- Purpose: hold a drone's airspeed tube in the tip of its nose.
- The tube is 8 in diameter and 150 long. It must stand 105 out of the nose, its front pointing 5° down from the body's axis.
- Datum: the nose point, measuring aft along the tube.
- The body is two thin plastic halves glued on the centre plane, with a 14 hole for the tube. The nose is blunt: about 30 across 3 mm back and 60 across at 11.
- The wall is nominally 1.3, but up to 2.3 near the seam.
- A frame with an 8.4 hole supports the tube again about 40 back.
- A hand may knock the tip with 10 N.
- Outdoors, in rain and sun. One per aircraft, 40 a year.

The bush has to fit a blunt, curved nose on one side and a straight tube, tilted 5°, on the other. That is easily printed, so I use sintered PA12, painted black.

A barrel of 13.7 mm fills the shell's 14 mm hole. Inside, a flange up to 28 mm across follows the nose to 8 mm depth and is glued to both halves across their seam. It stands 1.2 mm off the nominal inside, because the wall is thickest there, and paste fills the rest.

The bore is 8.2 mm and 18 long, from 4 mm ahead of the nose point to 14 behind it. The part outside tapers to 10 mm across, which leaves 0.9 mm round the tube. With the frame some 35 mm behind the bush's middle, a 10 N knock at the tip puts about 32 N on the frame, so the bush never has to hold the tube's angle alone.

The part in CadQuery (millimetres):

```python
"""Nose bush. Lines the inside of the nose and carries the pitot.
It lies in the aircraft's coordinates: x to the left, y aft, z up, with the nose point at (0, -436, 134)."""

import math
import cadquery as cq

BODY_WALL = 1.3
PASTE = 0.6
SEAM_ROOM = 0.6
SLIP = 0.2  # play of a bonded tube or tab
BODY = [(-436, 3, 133, 139, 136), (-433, 15, 124, 153, 138), (-425, 30, 114, 173, 142), (-405, 48, 104, 194, 147),
        (-360, 69, 94, 218, 152), (-280, 89, 90, 242, 161), (-180, 99, 90, 260, 170), (-60, 102, 92, 271, 176),
        (40, 100, 96, 274, 181), (160, 92, 110, 275, 190), (300, 77, 140, 273, 204), (450, 59, 176, 269, 221),
        (600, 42, 208, 266, 237), (720, 31, 219, 267, 243), (795, 27, 218, 272, 245)]
FULL = 2.35  # how square the sections are; 2 is an ellipse
LEAN = math.tan(math.radians(1.5))  # draft of each half from the seam
STANCE = 5  # degrees that the pitot's front points down from the body's axis
PITOT_Z = 134
PITOT_D = 8
NOSE_HOLE = 14


def blend(rows, count):
    """Rows at even steps, on curves that pass through the given ones and never overshoot them."""
    steps = [math.hypot(b[0] - a[0], max(abs(v - u) for u, v in zip(a[1:], b[1:]))) for a, b in zip(rows, rows[1:])]
    rates = [[(v - u) / h for u, v in zip(a, b)] for a, b, h in zip(rows, rows[1:], steps)]
    slopes = [rates[0], *([2 * p * q / (p + q) if p * q > 0 else 0 for p, q in zip(a, b)] for a, b in zip(rates, rates[1:])), rates[-1]]
    out = []
    for i in range(count):
        s, k = i * sum(steps) / (count - 1), 0
        while k < len(steps) - 1 and s > steps[k]:
            s, k = s - steps[k], k + 1
        t, h = s / steps[k], steps[k]
        out.append([(1 + 2 * t) * (1 - t) ** 2 * a + t * (1 - t) ** 2 * h * p + t * t * (3 - 2 * t) * b + t * t * (t - 1) * h * q
                    for a, b, p, q in zip(rows[k], rows[k + 1], slopes[k], slopes[k + 1])])
    return out


def inward(rows, wall):
    """The rows of a rounded body, moved in square to its skin."""
    out = []
    for k, (y, half, low, high, mid) in enumerate(rows):
        a, b = rows[max(k - 1, 0)], rows[min(k + 1, len(rows) - 1)]
        slopes = [way * (b[i] - a[i]) / (b[0] - a[0]) for i, way in ((1, 1), (2, -1), (3, 1))]
        mean = sum(slopes) / 3
        aft = wall * mean / math.hypot(1, mean)
        side, under, over = (wall * math.hypot(1, m) - m * aft for m in slopes)
        out.append((y + aft, half - side, low + under, high - over, mid))
    return out


def flank(half, low, high, mid, steps=16):
    """x and z down one side of a section, from spine to belly."""
    turns = [k * math.pi / steps for k in range(steps + 1)]
    rays = [(math.sin(t), math.cos(t), (abs(math.sin(t)) ** FULL + abs(math.cos(t)) ** FULL) ** (-1 / FULL)) for t in turns]
    return [(half * r * s, mid + r * c * ((high - mid if c > 0 else mid - low) - LEAN * half * r * s)) for s, c, r in rays]


def oval(y, half, low, high, mid):
    """A section of the body, across y."""
    side, pace = flank(half, low, high, mid), half * math.pi / 16
    return cq.Wire.assembleEdges([
        cq.Edge.makeSpline([cq.Vector(way * x, y, z) for x, z in side],
                           tangents=[cq.Vector(way * out, 0, -LEAN) * pace for out in (1, -1)],
                           parameters=list(range(17)), scale=False)
        for way in (1, -1)])


def body_rows(inset=0.0, count=60):
    return inward(blend(BODY, count), inset)


def hull(inset=0.0):
    """The body from nose to tail face, so far under its skin."""
    return cq.Workplane(obj=cq.Solid.makeLoft([oval(*row) for row in body_rows(inset)]))


LINING = BODY_WALL + PASTE

NOSE_Y = BODY[0][0]
TILT = math.radians(STANCE)
NOSE = cq.Plane(origin=(0, NOSE_Y, PITOT_Z), xDir=(1, 0, 0),
                normal=(0, math.cos(TILT), math.sin(TILT)))  # z runs aft along the pitot

flange = hull(LINING + SEAM_ROOM).intersect(cq.Workplane(NOSE).circle(28 / 2).extrude(8))

spigot = (
    cq.Workplane(NOSE)
    .transformed(rotate=(90, 0, 0))
    .polyline([(0, -4), (5, -4), (NOSE_HOLE / 2 - 0.15, 0), (NOSE_HOLE / 2 - 0.15, 14), (0, 14)])
    .close()
    .revolve(360, (0, 0, 0), (0, 1, 0))
)

bore = cq.Workplane(NOSE).workplane(offset=-4).circle((PITOT_D + SLIP) / 2).extrude(18)

result = flange.union(spigot).cut(bore)
```
